- Rocker at a robot arm's elbow; it passes the level from a rear rod to an upper rod.
- Datum: elbow axis, X forward, Y up, Z outward from the arm's middle plane.
- Turns on a fixed 25 mm journal, Z 127 to 168.5, in two taper roller bearings 25 × 47 × 15 mm at its ends. A 32 × 47 × 7 mm lip seal runs on the shaft from Z 120.
- A 67 mm cap with three M4 on 56 mm closes the outer end at Z 176.
- Rod pins at (-222.7, 113.5) and (109, 161.7): flanges 46 mm, seated at Z 148 from the arm's side, three M6 each on 34 mm, driven from outside.
- Each rod pulls or pushes at Z 122, up to 9 kN when a stop is struck.
- A cable clip needs an M5 thread at (-107.5, 141, 112), facing up.
- 300 made yearly.

The rods pull 22 mm behind the plate's back face, so the plate is bent as well as stretched. That decides the section. I leave the back flat and full and sink only the front, which gives 17 mm of solid plate with rims up to 24 mm. The weak place is beside the rear window, where two strips about 20 mm wide are left: 9 kN × 32 mm makes 290 N m and about 130 MPa there, if the pull lies along the leg. Sand-cast A356-T6 yields at about 165 MPa, which leaves a factor of about 1.3; a pull across the leg adds twist, which isn't in this sum. Windows take weight out between the legs.

It is A356, sand-cast flat and heat treated, then milled from both faces and once from the top edge for the clip.

The hub is 56 mm long. An inner ring, 11.5 mm wide, gives both bearing cups a shoulder, and the bearings stand back to back, which widens their effective base against the overhung rods. Two small tapped bosses stand on the front leg.

CAD program (FreeCAD, mm):

```python
"""Triangle."""

import math
import FreeCAD as App
import Part
from FreeCAD import Vector

REAR_CRANK, FRONT_CRANK = (250, 153), (195, 56)  # length, angle
DRAFT, STOCK = 1.5, 3
LEAD = 0.6
PITCH = {3: 0.5, 4: 0.7, 5: 0.8, 6: 1, 8: 1.25, 10: 1.5, 12: 1.75, 14: 2, 16: 1.5, 20: 1.5, 25: 1.5}
CLEARANCE = {3: 3.4, 4: 4.5, 5: 5.5, 6: 6.6, 8: 9, 10: 11, 14: 15.5}
COUNTERBORE = {4: 7.5, 5: 10, 6: 11, 8: 14, 10: 17.5}
DRILL_POINT = 140
BEARING_D = 47
CUP_SHOULDER = 41
CUP_GRIP = 0.05


def polar(radius, angle, about=(0, 0)):
    return about[0] + radius * math.cos(math.radians(angle)), about[1] + radius * math.sin(math.radians(angle))


def ring(pcd, count, start=0, about=(0, 0)):
    """Spots evenly spaced on a circle."""
    return [polar(pcd / 2, start + 360 * k / count, about) for k in range(count)]


def corners(x, y, about=(0, 0)):
    return [(about[0] + i * x, about[1] + j * y) for i, j in ((1, 1), (-1, 1), (-1, -1), (1, -1))]


REAR_PIN, FRONT_PIN = polar(*REAR_CRANK), polar(*FRONT_CRANK)


def belt_path(circles):
    """A closed outline laid anticlockwise round circles (x, y, radius, bow). bow is the radius of the run to the next circle: hollow if positive,
    bulging if negative, straight if left off. A negative radius is an inside corner. Gives (start, end, centre, radius) of each line and arc;
    an arc's radius is positive if it turns left."""
    runs = []
    for (x0, y0, r0, *bow), (x1, y1, r1, *_) in zip(circles, [*circles[1:], circles[0]]):
        a, b = complex(x0, y0), complex(x1, y1)
        span, along = abs(b - a), (b - a) / abs(b - a)
        if bow and bow[0]:
            bow = bow[0]
            forward = ((bow + r0) ** 2 - (bow + r1) ** 2 + span ** 2) / (2 * span)
            centre = a + along * complex(forward, -math.copysign(math.sqrt((bow + r0) ** 2 - forward ** 2), bow))
            runs.append((a + (centre - a) * r0 / (bow + r0), b + (centre - b) * r1 / (bow + r1), centre, -bow))
        else:
            out = along * complex((r0 - r1) / span, -math.sqrt(1 - ((r0 - r1) / span) ** 2))
            runs.append((a + out * r0, b + out * r1, None, 0))
    path = []
    for (x, y, r, *_), before, run in zip(circles, [runs[-1], *runs], runs):
        path += [(before[1], run[0], complex(x, y), r), run]
    return path


def belt(circles, z):
    """The outline as a wire at height z."""
    edges = []
    for start, end, centre, radius in belt_path(circles):
        if centre is None:
            edges.append(Part.LineSegment(Vector(start.real, start.imag, z), Vector(end.real, end.imag, z)).toShape())
        else:
            middle = centre - 1j * radius * (end - start) / abs(end - start)
            edges.append(Part.Arc(*[Vector(p.real, p.imag, z) for p in (start, middle, end)]).toShape())
    return Part.Wire(edges)


def inset(circles, by):
    return [(x, y, r - by, *[bow + by if bow else 0 for bow in rest]) for x, y, r, *rest in circles]


def oblong(x0, y0, x1, y1, radius):
    return [(x, y, radius) for x, y in corners((x1 - x0) / 2 - radius, (y1 - y0) / 2 - radius, ((x0 + x1) / 2, (y0 + y1) / 2))]


def disc(radius, at=(0, 0)):
    return [(*at, radius)]


def field(circles, rim, corner, bosses):
    """The sunk field inside a rim. It runs round the inner side of the first bosses circles, with rounded corners."""
    sunk, runs, out = inset(circles, rim), belt_path(circles)[1::2], []
    for k, (x, y, radius, *_) in enumerate(circles[:bosses]):
        boss, reach = complex(x, y), radius + 0.5 + corner
        for run, neighbour, bow in ((runs[k - 1], circles[k - 1], radius + 0.5), (runs[k], circles[(k + 1) % len(circles)], sunk[k][3])):
            span = abs(run[2] - boss)
            forward = (reach ** 2 - (rim + corner - run[3]) ** 2 + span ** 2) / (2 * span)
            both = [boss + (run[2] - boss) / span * complex(forward, side * math.sqrt(reach ** 2 - forward ** 2)) for side in (1, -1)]
            centre = min(both, key=lambda p: abs(p - complex(*neighbour[:2])))
            out.append((centre.real, centre.imag, corner, bow))
    return out + sunk[bosses:]


def drafted(outline, root, tip, edge=0, draft=DRAFT):
    """A prism that narrows from the level root to the level tip, where its edge is rounded: a boss or, taken away, a pocket."""
    height = abs(tip - root)
    narrowed = inset(outline, height * math.tan(math.radians(draft)))
    if len(outline) == 1:
        x, y, radius = outline[0]
        prism = Part.makeCone(radius, narrowed[0][2], height, Vector(x, y, root), Vector(0, 0, 1 if tip > root else -1))
    else:
        prism = Part.makeLoft([belt(outline, root), belt(narrowed, tip)], True, True)
    if edge:
        prism = prism.makeFillet(edge, [e for e in prism.Edges if all(abs(v.Z - tip) < 0.001 for v in e.Vertexes)])
    return prism


def slab(outline, back, parting, front, edge=0):
    """A plate with draft both ways from its parting."""
    return drafted(outline, parting, back, edge).fuse(drafted(outline, parting, front, edge)).removeSplitter()


def window(outline, back, parting, front):
    """The two halves of a cast opening, narrowest at the parting."""
    reach = max(parting - back, front - parting)
    return [drafted(outline, parting + side * reach, parting) for side in (-1, 1)]


def turned(points):
    """A solid of revolution from (radius, height) points."""
    section = Part.Face(Part.makePolygon([Vector(r, 0, z) for r, z in [*points, points[0]]]))
    return section.revolve(Vector(0, 0, 0), Vector(0, 0, 1), 360)


def rims(part, level):
    """The edges of the pockets and windows in the flat faces at a level."""
    flat = [face for face in part.Faces if isinstance(face.Surface, Part.Plane) and abs(face.CenterOfMass.z - level) < 0.01]
    return [edge for face in flat for wire in face.Wires if not wire.isSame(face.OuterWire) for edge in wire.Edges]


WAYS = {"+X": (1, 0, 0), "-X": (-1, 0, 0), "+Y": (0, 1, 0), "-Y": (0, -1, 0), "+Z": (0, 0, 1), "-Z": (0, 0, -1)}


def point(way, level, spot):
    k = "XYZ".index(way[1])
    return Vector(*spot[:k], level, *spot[k:])


def placed(tool, way, level, spots):
    """Copies of a tool at the spots, with its z axis pointing the given way."""
    turn = App.Rotation(Vector(0, 0, 1), Vector(*WAYS[way]))
    return [tool.transformed(App.Placement(point(way, level, spot), turn).toMatrix()) for spot in spots]


def bore(way, level, spots, d, depth, lead=0, over=0, inner=0):
    r, inner = d / 2, inner / 2
    mouth = [(r, -lead), (r + lead, 0), (inner, 0)] if lead else [(r, over), (inner, over)]
    return placed(turned([(inner, -depth), (r, -depth), *mouth]), way, level, spots)


def facing(way, level, spots, d, inner=0, over=STOCK + 2):
    return bore(way, level, spots, d, 0, 0, over, inner)


def tapped(way, level, spots, d, depth, through=False):
    r = d / 2
    if through:
        return bore(way, level, spots, d, depth)
    core = r - PITCH[d] / 2
    drilled = depth + 2 * PITCH[d]  # how deep the tap drill's full diameter goes
    tip = core / math.tan(math.radians(DRILL_POINT / 2))
    return placed(turned([(0, -drilled - tip), (core, -drilled), (core, -depth), (r, -depth), (r, 0), (0, 0)]), way, level, spots)


def machine(piece, *features):
    """Cuts the features from the piece."""
    return piece.cut([tool for feature in features for tool in feature])


PLATE_BACK, PLATE_PARTING, PLATE_FRONT, WEB, RIM = 144, 156, 168, 10, 8
PIN_BOSS, PIN_BOSS_FRONT, PIN_DISH, PIN_DISH_FLOOR, PIN_HEAD_SEAT = 31, 174, 26, 170, 163.5
PIN_FLANGE_D = 46
PIN_PILOT = 4
PIN_PCD = 34


def pin_seat(*centres):
    """The face, pilots, counterbores and holes."""
    screws = [spot for centre in centres for spot in ring(PIN_PCD, 3, 90, centre)]
    return [facing("-Z", PLATE_BACK - 1, centres, 2 * PIN_BOSS),
            bore("-Z", PLATE_BACK - 1, centres, PIN_FLANGE_D, PIN_PILOT + 1, LEAD),
            bore("+Z", PIN_DISH_FLOOR, screws, COUNTERBORE[6], PIN_DISH_FLOOR - PIN_HEAD_SEAT),
            bore("+Z", PIN_HEAD_SEAT, screws, CLEARANCE[6], PIN_HEAD_SEAT - PLATE_BACK + 4)]


def ribbed_plate(outline, bosses, windows, pins, sides=(1, -1)):
    """bosses: how many of the outline's first circles stand full height. sides: the faces that have a sunk field."""
    plate = slab(outline, PLATE_BACK, PLATE_PARTING, PLATE_FRONT, 2.5)
    sunk = field(outline, RIM, 5, bosses)
    plate = plate.cut([drafted(sunk, PLATE_PARTING + side * 13, PLATE_PARTING + side * WEB / 2, 3) for side in sides])
    plate = plate.makeFillet(2, rims(plate, PLATE_FRONT) + rims(plate, PLATE_BACK))
    for opening in windows:
        plate = plate.cut(window(opening, PLATE_BACK, PLATE_PARTING, PLATE_FRONT))
    for centre in pins:
        plate = plate.fuse(drafted(disc(PIN_BOSS - 0.8, centre), PLATE_PARTING + 2, PIN_BOSS_FRONT, 1.5)).removeSplitter()
        plate = plate.cut(drafted(disc(PIN_DISH, centre), PIN_BOSS_FRONT + 1, PIN_DISH_FLOOR, 2, 10))
        plate = plate.fuse(drafted(disc(PIN_BOSS - 3, centre), PLATE_BACK + 1, PLATE_BACK - 1 - STOCK, 1)).removeSplitter()
    return plate


HUB_RADIUS, HUB_BACK, HUB_FRONT = 37, 120, 176
HUB_CUPS = (142, 153.5)  # the shoulders of the two bearings; spacer and shim hold the inner rings as far apart
CAP_PCD = 56
TRIANGLE_OUTLINE = [(0, 0, HUB_RADIUS, 310), (*FRONT_PIN, PIN_BOSS, 800), (*REAR_PIN, PIN_BOSS, 270)]
TRIANGLE_EYE = (-16, 89, 47)
TRIANGLE_WINDOWS = ([(-172, 117, 7), (-171, 103, 7, 320), (-78, 65, 6, 58), (-76, 119, 6, 820)],
                    [(39, 141, 5, 60), (58, 99, 5), (66, 99, 5, 330), (77, 115, 4, 40), (56, 147, 4)])
TRIANGLE_TIE_BOSSES = [(70, 150), (82, 129)]
CLIP_LUG, CLIP_LUG_END = oblong(-117, 129, -98, 143.5, 4), 100  # carries the sleeve's clip behind the plate
TRIANGLE_PIN_SEATS = pin_seat(REAR_PIN, FRONT_PIN)
TRIANGLE_BACK_FACE = facing("-Z", HUB_BACK, [(0, 0)], 2 * HUB_RADIUS + 4, 30)
TRIANGLE_BACK_SEAT = bore("-Z", HUB_BACK, [(0, 0)], BEARING_D - CUP_GRIP, HUB_CUPS[0] - HUB_BACK, LEAD)
TRIANGLE_SHOULDER = bore("-Z", HUB_CUPS[0], [(0, 0)], CUP_SHOULDER, HUB_CUPS[1] - HUB_CUPS[0])
TRIANGLE_FRONT_FACE = facing("+Z", HUB_FRONT, [(0, 0)], 2 * HUB_RADIUS + 4, 30)
TRIANGLE_FRONT_SEAT = bore("+Z", HUB_FRONT, [(0, 0)], BEARING_D - CUP_GRIP, HUB_FRONT - HUB_CUPS[1], LEAD)
TRIANGLE_CAP_TAPS = tapped("+Z", HUB_FRONT, ring(CAP_PCD, 3, 90), 4, 11)
TRIANGLE_CLIP_SEAT = facing("+Y", 141, [(-107.5, 112)], 30)
TRIANGLE_CLIP_TAP = tapped("+Y", 141, [(-107.5, 112)], 5, 12, True)
TRIANGLE_TIE_TAPS = tapped("+Z", PLATE_FRONT, TRIANGLE_TIE_BOSSES, 5, 10)


def triangle_casting():
    """Its back is flat and full, to bear what the wrist's stops pass along the rods"""
    casting = ribbed_plate(TRIANGLE_OUTLINE, 3, [[TRIANGLE_EYE], *TRIANGLE_WINDOWS], [REAR_PIN, FRONT_PIN], [1])
    casting = casting.fuse(slab(disc(HUB_RADIUS - 0.8), HUB_BACK - STOCK, PLATE_PARTING, HUB_FRONT + STOCK, 1.5)).removeSplitter()
    casting = casting.cut(window(disc(CUP_SHOULDER / 2 - STOCK + 1), HUB_BACK - STOCK, PLATE_PARTING, HUB_FRONT + STOCK))
    floor = PLATE_PARTING + WEB / 2
    casting = casting.fuse([drafted(disc(7.5, spot), floor - 1, PLATE_FRONT, 1.5) for spot in TRIANGLE_TIE_BOSSES]).removeSplitter()
    # the feet of the tie bosses
    feet = [e for e in casting.Edges if any(all(math.dist((v.X, v.Y), spot) < 7.6 and abs(v.Z - floor) < 0.5 for v in e.Vertexes)
                                            for spot in TRIANGLE_TIE_BOSSES)]
    casting = casting.makeFillet(2, feet)
    return casting.fuse(drafted(CLIP_LUG, PLATE_PARTING - WEB / 2 + 1, CLIP_LUG_END, 2, 1.1)).removeSplitter()


triangle = triangle_casting()
triangle = machine(triangle, TRIANGLE_BACK_FACE, TRIANGLE_BACK_SEAT, TRIANGLE_SHOULDER, *TRIANGLE_PIN_SEATS)
triangle = machine(triangle, TRIANGLE_FRONT_FACE, TRIANGLE_FRONT_SEAT, TRIANGLE_CAP_TAPS, TRIANGLE_TIE_TAPS)
triangle = machine(triangle, TRIANGLE_CLIP_SEAT, TRIANGLE_CLIP_TAP)

result = triangle
Part.show(result)
```
